Inside a slotted beam, this part joins two ball blocks to the carriage plate outside. Datum: the blocks' top, carriage centre.
- Blocks 34 wide, centred at y ±41, each with four M4 on 26 x 26, 5 deep; grease ports at y ±18. Rail 15 wide between them.
- Beam: chamber 46 wide, roof at z 13.5, slot 27 wide. Plate underside at z 19, with M4 screws at x ±9.5, y ±13.5 and ±42.5.
- Belt clamps, 25 wide, hang at z 8.1 from y ±46.5 outward.
- Belt screws at z 21.4 pull 750 N on 8 mm cross nuts at y ±39.5.
- Buffers, 15 across and 20 long, sit on end faces 740 apart, at x ±13, z -10. Stroke 520, then 5 mm free and 7 mm of squeeze at 1.75 kN each; after that this part must hit the end face first.

300 a year.

The hard stop gives the length: 740 - 520 - 2 × 12 = 196 mm. The base is 40 x 7.5 mm, 3 mm clear of the chamber's walls and 0.6 below the belt clamps. From it a neck of 24.8 x 93 rises through the slot with 1.1 mm each side and goes 5.5 mm into the plate, deep enough to hold the cross nuts around the belt screws' line.

Two noses at each end reach 16 mm down to the buffers, 17 mm apart so that they straddle the rail. At 1.75 kN and a 10 mm lever, a root of 11.5 x 11 mm sees 75 MPa, comfortable for 6061-T6.

The blocks are set against a 3 mm edge along one side, cut together with their seat, so both stand in line. Their screws sit in deep 8 mm counterbores, partly cut into the neck, over 3.5 mm of metal. Grease passes through two bores with O-ring seats on top. Milled from bar in two set-ups and tumbled.

The model, in build123d:

```python
"""Saddle."""

import math
from build123d import *

STROKE = 520
OVERRUN = 5  # from the end of the stroke to the buffer
PITCH = {3: 0.5, 4: 0.7, 5: 0.8, 6: 1.0}
TAP_DRILL = {3: 2.5, 4: 3.3, 5: 4.2, 6: 5.0}
CLEAR = {3: 3.4, 4: 4.5, 5: 5.5}
RUN_OUT = 3  # pitches of drilled hole under a blind thread
DRILL_POINT = 140
BREAK = 0.3  # edges and the mouths of fits
PROFILE_L = 740
RAIL_Z = 27
GUIDE_H = 24
BLOCK_W = 34
BLOCK_GRID = 26
BLOCK_Y = 41
PORT_Y = 23
BUFFER_L = 20
BUFFER_GIVE = 7
PLATE_Z = 70
PLATE_SCREW_X = 9.5
PLATE_SCREW_Y = (13.5, 42.5)
M4_SINK_D = 8
NECK_IN = 5.5
DUCT_Y = BLOCK_Y - PORT_Y
DUCT_WIDE = TAP_DRILL[3]
ORING_SEAT_D = 5.2
ORING_SEAT = 0.8
SADDLE_Z = RAIL_Z + GUIDE_H
SADDLE_L = PROFILE_L - STROKE - 2 * (OVERRUN + BUFFER_GIVE)
SADDLE_W, SADDLE_T, SADDLE_H = 40, 7.5, PLATE_Z + NECK_IN - SADDLE_Z
NECK_W, NECK_L, NECK_THREAD = 24.8, 93, 9
LEDGE_L, LEDGE_H = 116, 3  # the blocks' locating edge
NOSE_Y = (PROFILE_L - STROKE) / 2 - OVERRUN - BUFFER_L  # two noses at each end straddle the rail and meet the buffers
NOSE_L, NOSE_H, NOSE_GAP = 11, 16, 17
BLOCK_SCREW_SEAT = 3.5
NUT_HOLE = 8
NUT_Y = 39.5
NUT_DOWN = 8.5
WAY_W, WAY_H, WAY_END = 5, 5.6, 32.5  # groove for the tension screw
SIDES = (-1, 1)
PLATE_SCREWS = [(s * PLATE_SCREW_X, t * y) for s in SIDES for t in SIDES for y in PLATE_SCREW_Y]
BLOCK_HOLES = [(s * BLOCK_GRID / 2, t * BLOCK_GRID / 2) for s in SIDES for t in SIDES]
BLOCK_SCREWS = [(x, end * BLOCK_Y + y) for end in SIDES for x, y in BLOCK_HOLES]
CROSS_NUTS = [(0, end * NUT_Y) for end in SIDES]
DUCTS = [(0, end * DUCT_Y) for end in SIDES]
UP = (Align.CENTER, Align.CENTER, Align.MIN)
DOWN = (Align.CENTER, Align.CENTER, Align.MAX)


def bored(*steps, point=False):
    """The room of a hole from z = 0 down, in steps of (diameter, depth); point: it ends in the drill's cone."""
    outline, top = [(0, 0)], 0
    for d, depth in steps:
        outline += [(d / 2, -top), (d / 2, -depth)]
        top = depth
    tip = steps[-1][0] / 2 / math.tan(math.radians(DRILL_POINT / 2)) if point else 0
    with BuildPart() as room:
        with BuildSketch(Plane.XZ):
            Polygon(*outline, (0, -top - tip), align=None)
        revolve(axis=Axis.Z)
    return room.part


def tapped(m, depth):
    """The room of a blind thread with its run-out."""
    return bored((m, depth), (TAP_DRILL[m], depth + RUN_OUT * PITCH[m]), point=True)


def mouth(d, size=BREAK):
    """The lead-in chamfer of a hole at z = 0."""
    with BuildPart() as room:
        Cone(d / 2, d / 2 + size, size, align=DOWN)
    return room.part


thread = tapped(4, NECK_THREAD)
nut, nut_lead = bored((NUT_HOLE, NUT_DOWN)), mouth(NUT_HOLE)
with BuildPart() as saddle:
    Box(SADDLE_W, SADDLE_L, SADDLE_T, align=UP)
    Box(NECK_W, NECK_L, SADDLE_H, align=UP)
    with GridLocations((SADDLE_W + NOSE_GAP) / 2, 2 * NOSE_Y - NOSE_L, 2, 2):
        Box((SADDLE_W - NOSE_GAP) / 2, NOSE_L, NOSE_H, align=DOWN)
    with Locations((-(SADDLE_W + BLOCK_W) / 4, 0, 0)):  # locating edge of the blocks
        Box((SADDLE_W - BLOCK_W) / 2, LEDGE_L, LEDGE_H, align=DOWN)
    with Locations(*[(x, y, SADDLE_H) for x, y in BLOCK_SCREWS]):
        CounterBoreHole(CLEAR[4] / 2, M4_SINK_D / 2, SADDLE_H - BLOCK_SCREW_SEAT, SADDLE_H)
    with Locations(*[(x, y, SADDLE_H) for x, y in PLATE_SCREWS]):
        add(thread, mode=Mode.SUBTRACT)
    with Locations(*[(x, y, SADDLE_H) for x, y in CROSS_NUTS]):
        add(nut, mode=Mode.SUBTRACT)
        add(nut_lead, mode=Mode.SUBTRACT)
    with BuildSketch(Plane.XY.offset(SADDLE_H)):  # ways for the tension screws
        with Locations(*[(0, end * NECK_L / 2) for end in SIDES]):
            SlotCenterToCenter(NECK_L - 2 * WAY_END, WAY_W, rotation=90)
    extrude(amount=-WAY_H, mode=Mode.SUBTRACT)
    with Locations(*[(x, y, SADDLE_H) for x, y in DUCTS]):
        CounterBoreHole(DUCT_WIDE / 2, ORING_SEAT_D / 2, ORING_SEAT, SADDLE_H)

result = saddle.part
```
